- Stiffener inside the moulded plastic hand lever of a switch; 20,000 a year. The plastic is moulded round it and must cover its outer edge.
- Datum: the lever's pivot. Angles run anticlockwise from the direction of the grip.
- Pins through lever and core: a pivot pin of 5.9 mm at the datum, and a 6 mm link pin at 28 mm, 74°.
- Plastic body: 12 mm thick. Its shank is 24 mm wide and widens into the grip from 104 mm. Round the pivot is a sector of 39 mm radius, cut by two flats 12 mm from the pivot that face 161° and -110°. These flats strike fixed stops at the ends of an 89° swing.
- Two 5 mm holes go through the lever on its centre line, at 56 and 118 mm.
- Abuse: 180 N on the grip, 175 mm out, against either stop. Separately, 150 N on the grip with the switch's contacts welded, which puts 960 N on the link pin.

Plastic alone would have to take the pin forces in small holes, so a steel plate carries both pins and the bending between them and the grip. It is stamped from 4 mm S235, drilled and zinc plated.

- **Outline:** it follows the lever's shape 3 mm inside, so plastic covers the whole outer edge. With 4 mm of steel in 12 mm, each face has 4 mm of cover.
- **Shank:** 18 mm wide. Where it leaves the sector, 180 N acts 140 mm away: 180 x 140 / 216 = 117 MPa, against a yield of 235.
- **Length:** it ends 106 mm out, just inside the grip, where the moment has fallen to 180 x 69 = 12.4 N·m and the plastic is widening.
- **Sector:** 36 mm radius. It leaves 5 mm of steel outside the link pin's hole and backs the plastic flats that strike the stops.
- **Pin holes:** 6.1 mm. The link pin bears with 960 / (6 x 4) = 40 MPa.
- A 5 mm hole lies in the shank at 56 mm.

CAD program (CadQuery, mm):

```python
"""Lever core. The steel inside the lever, which carries both pins"""

from math import acos, atan2, cos, degrees, radians, sin
import cadquery as cq

ROTOR_TURN = 70
CRANK_R = 30
CRANK_ON = 178
PIVOT = cq.Vector(-72, 245)
PIN_HOLE = 6.1
LEVER_ON = 110
LEVER_W = 24
LEVER_T = 12
LEVER_WALL = 4
GRIP_AT = 104
LEVER_HOLES = (56, 118)
LEVER_HOLE = 5
SECTOR_R = 39
THROW, THROW_ON, STOP_AT = 28, 184, 12  # link pin's distance from the pivot and its direction at ON; distance of the lever's flats from the pivot
INSET = 3  # core's outline inside the lever's
CORE_T = 2 * (LEVER_T / 2 - LEVER_WALL)


def polar(radius, angle):
    return cq.Vector(radius * cos(radians(angle)), radius * sin(radians(angle)))


def bearing(vector):
    return degrees(atan2(vector.y, vector.x)) % 360


CRANK_PIN, LINK_PIN = polar(CRANK_R, CRANK_ON), PIVOT + polar(THROW, THROW_ON)
COUPLER = LINK_PIN - CRANK_PIN
SPAN = polar(CRANK_R, CRANK_ON + ROTOR_TURN) - PIVOT
LEVER_TURN = bearing(SPAN) - THROW_ON - degrees(acos((SPAN.Length**2 + THROW**2 - COUPLER.Length**2) / (2 * SPAN.Length * THROW)))


def lever_root(length):
    """Shank and sector, along x, INSET inside a lever outline of this length. The sector's flanks back the plastic flats that strike the stops."""
    top = cq.Workplane("XY", origin=(0, 0, CORE_T / 2))
    root = top.circle(SECTOR_R - INSET).extrude(-CORE_T)
    for turn in (0, LEVER_TURN):
        flank = (
            top.moveTo(STOP_AT - INSET, 0)
            .rect(SECTOR_R, 2 * SECTOR_R, centered=(False, True))
            .extrude(-CORE_T)
            .rotate((0, 0, 0), (0, 0, 1), -LEVER_ON - turn)
        )
        root = root.cut(flank)
    shank = top.rect(length - INSET, LEVER_W - 2 * INSET, centered=(False, True)).extrude(-CORE_T)
    # inner corners between the shank and the sector's rim
    return (
        root.union(shank)
        .edges("|Z")
        .filter(lambda e: abs(abs(e.Center().y) - (LEVER_W / 2 - INSET)) < 0.01 and 0 < e.Center().x < SECTOR_R)
        .fillet(3 + INSET)
    )


result = (
    lever_root(GRIP_AT + 5)
    .pushPoints([(0, 0), polar(THROW, THROW_ON - LEVER_ON)])
    .hole(PIN_HOLE)
    .pushPoints([(at, 0) for at in LEVER_HOLES])
    .hole(LEVER_HOLE)
)
```
